- Job: a soft foot for the landing skid of a spraying drone. It grips wet ground, softens landings and keeps the tube off stones.
- Skid: level aluminium tube, 18 mm in diameter, its axis 20 mm above the ground. The foot's middle lies 23 mm from the start of a bend with a centre-line radius of 54 mm.
- It is pushed on from the tube's end, past that bend, and must then stay put.
- Load: 184 N in a hard landing.
- Mud, sun, crop chemicals, hosing.
- 40,000 a year, four on each aircraft.

EPDM suits sun and water, and its stretch does the fastening. The bore is 17.6 mm on an 18 mm tube, so the sleeve is stretched by 2.3% and grips without glue or clip. To pass the bend, the sleeve must curve with the tube, which stretches its outer side by about a fifth for a moment; EPDM bears that easily.

The foot is 40 mm long, so it ends 3 mm before the bend. Its outside is 40 mm across, which puts the tube's axis 20 mm up whichever way the foot has turned.

A solid block of rubber would be heavy and hard. Instead, a 3 mm sleeve carries a 5 mm web, and the web carries an outer band 34 mm wide and about 4 mm thick. Beside the web the band overhangs a gap of 3 to 4 mm, so its edges yield on stones and spread the load on soft soil. The gaps open toward the foot's ends and widen by 1.6 to 2° a side, so a mould that parts across the middle of the web draws out of them endways, without undercuts.

The part in CadQuery (millimetres):

```python
"""Foot. z runs along the skid's tube, and the origin is on the tube's axis at the foot's middle."""

import cadquery as cq

SKID_Z = 20
SKID_D = 18

r = SKID_D / 2 - 0.2
result = (
    cq.Workplane("XZ")
    .polyline([
        (r, -20), (r + 3, -20), (r + 3.5, -2.5), (SKID_Z - 4.5, -2.5), (SKID_Z - 4, -17), (SKID_Z - 1.5, -17), (SKID_Z, -12),
        (SKID_Z, 12), (SKID_Z - 1.5, 17), (SKID_Z - 4, 17), (SKID_Z - 4.5, 2.5), (r + 3.5, 2.5), (r + 3, 20), (r, 20),
    ])
    .close()
    .revolve(360, (0, 0), (0, 1))
)
```
